Back wall of a toy tank's turret, 20,000 a year. It also props the roof and stops the gun. Heights are above the deck, in mm.

- Fits between two sides, 44 apart inside and 2.5 thick, each with an upright slot 8.2 x 2.6 centred at 15.7.
- The shut roof rests on it, underside at 32.
- The gun is a 5 mm rod whose rear end has a pin, 2.5 across and 2 long. It arrives on the centre line at a height of 10.9, pointing down 6 degrees toward the rear, and needs an end stop and sideways support.
- Loads: 50 N down from a child leaning on the roof's rear edge; 30 N backward as the gun is pushed in; about 10 N sideways from the pin.
- It must come apart again, and children have only a screwdriver.

The roof fixes the top edge at 32 mm, and I end the bottom edge 0.2 mm above the deck so that the plate can't hold the turret's sides off it. The lean then goes through the two tabs, 25 N each. Beside its slit a tab keeps 6.4 x 2.5 mm of wood in all, so the shear is only 1.6 MPa.

A 2.8 mm hole takes the gun's 2.5 mm pin. The extra 0.3 mm lets the pin enter at its 6 degrees, while the 5 mm shoulder can't pass and stops on the plate's face. Pushing with 30 N bends the 44 mm span to about 11 MPa.

It is laser-cut from 2.5 mm plywood to suit the slots. The slits, 1.6 mm wide, each take a 2.3 x 6 tapping screw, so it can be taken apart.

CAD program (build123d, mm):

```python
"""Turret rear, drawn flat: x points up from the middle of the tabs, 15.7 above the deck, y runs across, and the gun stops on the face z = 0.
DECK_Z, TURRET_TOP and TURRET_TAB_Z are heights above the floor."""

from math import cos, radians, sin
from build123d import *

PLY = 2.5  # set to each batch's measured sheet; slots and tabs follow
TAB_PLAY = 0.2
TAB_H = PLY - 0.2  # ends under the face, so the screw's head draws the joint tight
SHORT_TAB = 8
TAB_LEAD_IN = 0.5
SCREW_L = 6
SLIT_W, SLIT_L = 1.6, SCREW_L + 0.6
DECK_Z = 51.5
TURRET_TOP = 86
TURRET_HALF = 22
ELEVATION, TURRET_TAB_Z = 6, 67.2
BARREL_ABOVE = 0.6
BARREL_OUT = 97.8
BARREL_L = 150
SPIGOT_L = 2
SPIGOT_HOLE = 2.8


def tab_pair(length, reach):
    """A strip along y whose two ends are tabs with a lead-in."""
    with BuildSketch() as strip:
        Rectangle(length, 2 * reach)
        chamfer(strip.vertices(), TAB_LEAD_IN)
    return strip.sketch


def cross_plate(back, ahead, half, tab, tabs_at=(0,), slit=True):
    """The outline of a plate that stands between two sides, with its tabs."""
    tabs = tab_pair(tab, half + TAB_H)
    with BuildSketch() as plate:
        with Locations(((back + ahead) / 2, 0)):
            Rectangle(ahead - back, 2 * half)
        with Locations(*[(x, 0) for x in tabs_at]):
            add(tabs)
            if slit:
                with GridLocations(0, 2 * (half + PLY) - SLIT_L, 1, 2):
                    Rectangle(SLIT_W, SLIT_L, mode=Mode.SUBTRACT)
    return plate.sketch


butt = BARREL_ABOVE * cos(radians(ELEVATION)) - (BARREL_L - SPIGOT_L / 2 - BARREL_OUT) * sin(radians(ELEVATION))
with BuildPart() as plate:
    with BuildSketch():
        add(cross_plate(DECK_Z + TAB_PLAY - TURRET_TAB_Z, TURRET_TOP - PLY - TURRET_TAB_Z, TURRET_HALF, SHORT_TAB))
        with Locations((butt, 0)):
            Circle(SPIGOT_HOLE / 2, mode=Mode.SUBTRACT)
    extrude(amount=PLY)

result = plate.part
```
